A positioner's base plate, 14 mm thick, has a 152 mm well full of electronics, and this part roofs it while leaving a clear opening of at least 35 mm through the middle; 100 a year, IP20, indoors. From the centre of the plate's top face, M3 screws come up every 60° from +x at 81 mm radius and stand 5 mm proud, leg feet begin at 104 mm, and a 2 mm thick lid starts at y = −84.8 mm. Six 15-pin sockets hang below with a circuit board on them, in pairs 18.5 mm apart, 49.5 mm out at 90°, 201° and 334° and shifted sideways by 4.5, −3 and 4 mm; their plugs lock on 4.8 mm posts above, with mated flanges no more than 7 mm apart, and a keyed M16 power inlet sits at (0, −59). The board is 146 mm across with a 50 mm hole in its middle, and a lid under the well has a 47 mm hole there.

The flange distance sets the roof: 4.8 mm posts on a 2 mm wall put mated flanges 6.8 mm apart. Everything else can be thicker, so I mill the cover from aluminium 6061-T6 plate, first the top, then the hollow from below.

A solid ring is left outside the 148 mm hollow. It takes the M3 threads in holes 7.2 mm deep, and a height of 9.5 mm leaves 2.3 mm above them, so no screw shows. A 2 mm pilot, 0.08 mm under the well's size, centres the cover.

The opening is 40 mm wide, inside a tube that is one piece with the roof. The tube has a 3 mm wall and ends 0.3 mm short of the plate's underside, so nothing dropped through the opening lands on the board.

The flank slopes at 45° from a 184 mm foot, well inside the leg feet. Toward −y it is cut straight at 84.5 mm and ramps down to the lid's 2 mm. The inlet's hole has a flat that stops it from turning.

CAD program (CadQuery, mm):

```python
"""Raised cover."""

import math
import cadquery as cq

CORE = {2: 1.6, 2.5: 2.05, 3: 2.5, 4: 3.3, 6: 5, 8: 6.8}
LEAD_IN = 0.3
SLIP = 0.04  # off the shaft of a pilot
M3_HOLE_D = 3.2
BASE_T = 14
WELL_D = 152
APERTURE_D, APERTURE_EDGE, TUBE_D = 40, 0.7, 46
DOME_D, DOME_H, DOME_LAND, DOME_WALL = 184, 9.5, 0.5, 2
DOME_FLAT = 84.5
HOLLOW_D, PILOT_L = 148, 2
DOME_SCREW_CIRCLE = 81
DOME_BLIND = (6, 7.2)
LID_T = 2
POWER_AT = (0, -59)
POWER_HOLE_D = 16.2
POWER_FLAT = 7  # keys the inlet, so that the supply's angled plug points toward -y
SOCKET_POSTS, SOCKET_CUTOUT = 33.3, (27.5, 10.5)  # D-sub, shell size 2 (DA-15)
SOCKET_OUT = 49.5
SOCKET_PITCH = 18.5
SOCKET_PAIRS = [(90, 4.5), (201, -3), (334, 4)]  # direction of each pair, and its shift sideways
GROOVE_R = 2.2


def polar(radius, angle):
    return radius * math.cos(math.radians(angle)), radius * math.sin(math.radians(angle))


SOCKETS = [cq.Location((0, 0, 0), (0, 0, 1), way) * cq.Location((SOCKET_OUT, shift + side * SOCKET_PITCH / 2, DOME_H))
           for way, shift in SOCKET_PAIRS for side in (-1, 1)]
DOME_SCREWS = [polar(DOME_SCREW_CIRCLE, 60 * k) for k in range(6)]
SOCKET_POST_SPOTS = [(SOCKET_POSTS / 2, 0), (-SOCKET_POSTS / 2, 0)]


def bores(spots, d, depth):
    return cq.Workplane("XY").pushPoints(spots).circle(d / 2).extrude(depth)


def tapped(part, spots, d, thread, drilled):
    return part.cut(bores(spots, d, thread)).cut(bores(spots, CORE[d], drilled))


def d_outline(length, width, corner=2.5):
    """A D-sub's outline: its ends lean 10 degrees, and its long side is +y."""
    return cq.Sketch().trapezoid(length + 0.8, width, 80, angle=180).vertices().fillet(corner).reset()


def power_cut_out():
    return (
        cq.Sketch()
        .circle(POWER_HOLE_D / 2)
        .push([(0, -(POWER_FLAT + 0.1) - POWER_HOLE_D / 2)])
        .rect(2 * POWER_HOLE_D, POWER_HOLE_D, mode="s")
        .reset()
        .vertices("<Y")
        .fillet(GROOVE_R)
        .reset()
    )


rim, crown, tube_end = DOME_D / 2, DOME_D / 2 - (DOME_H - DOME_LAND), LEAD_IN - BASE_T
ceiling, tube, pilot = DOME_H - DOME_WALL, TUBE_D / 2, (WELL_D - 2 * SLIP) / 2
cover = (
    cq.Workplane("XZ")
    .polyline([
        (APERTURE_D / 2, tube_end), (tube - LEAD_IN, tube_end), (tube, tube_end + LEAD_IN), (tube, ceiling),
        (HOLLOW_D / 2, ceiling), (HOLLOW_D / 2, -PILOT_L), (pilot - LEAD_IN, -PILOT_L), (pilot, LEAD_IN - PILOT_L), (pilot, 0),
        (rim, 0), (rim, DOME_LAND), (crown, DOME_H), (APERTURE_D / 2 + APERTURE_EDGE, DOME_H), (APERTURE_D / 2, DOME_H - APERTURE_EDGE),
    ])
    .close()
    .revolve(360, (0, 0, 0), (0, 1, 0))
)

# the ramp down to the 2 mm lid toward -y
ramp = (
    cq.Workplane("YZ")
    .polyline([(-rim - 1, -1), (-DOME_FLAT, -1), (-DOME_FLAT, LID_T), (DOME_H - LID_T - DOME_FLAT, DOME_H), (-rim - 1, DOME_H)])
    .close()
    .extrude(rim, both=True)
)
cover = cover.cut(ramp)

for socket in SOCKETS:
    face = cq.Workplane(cq.Plane(socket))
    cover = cover.cut(face.placeSketch(d_outline(*SOCKET_CUTOUT)).extrude(-DOME_WALL))
    cover = cover.cut(face.pushPoints(SOCKET_POST_SPOTS).circle(M3_HOLE_D / 2).extrude(-DOME_WALL))

cover = cover.cut(cq.Workplane("XY", origin=(*POWER_AT, DOME_H)).placeSketch(power_cut_out()).extrude(-DOME_WALL))
cover = tapped(cover, DOME_SCREWS, 3, *DOME_BLIND)

result = cover
```
